- Carries 30 A from a solar cable into a plug's sprung socket. Datum: the plane where four spring tabs catch it; "ahead" is toward the plug.
- Tabs: 2.6 wide, 0.25 thick, closing to 4.9 mm across. They need a firm floor beneath them and must catch at any roll.
- Housing: guide 6.4 mm across, with a stop 2.3 ahead; then a 4.2 mm hole.
- Socket: takes a 4.0 mm pin. Its spring crests lie up to 13.8 ahead and need 2.5 mm of full diameter beyond them.
- Nothing live more than 20 ahead, for finger safety.
- Cable: 4 or 6 mm² strands, crimped by hand; the crew must see that they are fully in. A seal begins 14 behind.
- Pull up to 80 N if the cable clamp slips.
- Up to 105 °C, damp air.
- 2,000,000 a year, at a price set by the cent.

Copper ETP gives the conductivity, and tin keeps the surface sound in damp air. The pin is cold formed from wire: turned from 6.2 mm bar, more than half the copper would become chips.

The 4.0 mm shank reaches 17.6 mm ahead. With its R1.0 point, full diameter ends at 16.6 mm, 2.8 mm past the crests. A collar 6.2 mm across and 2 mm long runs all round, so the tabs catch it at any roll. At 80 N they press on it with 80 / (4 × 2.6 × 0.25) = 31 MPa.

The crimp barrel is 5.0 mm outside and 9.5 mm long, with a hole of 3.4 × 7.5 mm. Strands of 6 mm² at three-quarters fill measure about 3.2 mm across, so they enter. The barrel's root stays solid and is the floor under the tabs, which cannot fold inward. A 1.2 mm sight hole, 3 mm behind the collar, shows the strands.

The part in FreeCAD (millimetres):

```python
"""Pin contact. The back of the collar, where the tabs catch it, is at x = 0; ahead is -X."""

import FreeCAD as App
import Part
from FreeCAD import Vector

RECEIVER_L = 35.8
CONTACT_X = -7  # the place of the collar's back in the housing, from the housing's rear shoulder; used only for the pin's length
PIN_R = 2.0
PIN_RECESS = 11.2  # the live pin ends this far inside the face
COLLAR_R, COLLAR_L, COLLAR_EDGE = 3.1, 2, 0.15
BARREL_R, BARREL_L, WIRE_R, WIRE_L = 2.5, 9.5, 1.7, 7.5  # a closed crimp barrel, for 4 to 6 mm2
SIGHT_X, SIGHT_D = 3, 1.2  # the strands show in this hole when they are fully in
PIN_L, POINT_R = RECEIVER_L - PIN_RECESS + CONTACT_X, 1.0


def contact(r, length):
    """A shank, a collar all round, and the crimp barrel, whose solid root is the floor under the retaining tabs."""
    points = [(-length, 0), (-length, r), (-COLLAR_L, r), (-COLLAR_L, COLLAR_R), (0, COLLAR_R), (0, BARREL_R),
              (BARREL_L, BARREL_R), (BARREL_L, WIRE_R + 0.4), (BARREL_L - 0.6, WIRE_R),
              (BARREL_L - WIRE_L, WIRE_R), (BARREL_L - WIRE_L - 0.5, 0), (-length, 0)]
    half = Part.Face(Part.makePolygon([Vector(x, y, 0) for x, y in points]))
    body = half.revolve(Vector(0, 0, 0), Vector(1, 0, 0), 360)
    collar_edges = [e for e in body.Edges
                    if isinstance(e.Curve, Part.Circle) and -COLLAR_L - 0.01 < e.CenterOfMass.x < 0.01]
    return body.makeFillet(COLLAR_EDGE, collar_edges)


def pin_blank():
    pin = contact(PIN_R, PIN_L)
    circles = [e for e in pin.Edges if isinstance(e.Curve, Part.Circle)]
    tip = min(circles, key=lambda e: e.CenterOfMass.x)
    return pin.makeFillet(POINT_R, [tip])


blank = pin_blank()

# from the axis up through the top wall of the barrel
sight = Part.makeCylinder(SIGHT_D / 2, BARREL_R + 1, Vector(SIGHT_X, 0, 0))

result = blank.cut(sight)
Part.show(result)
```
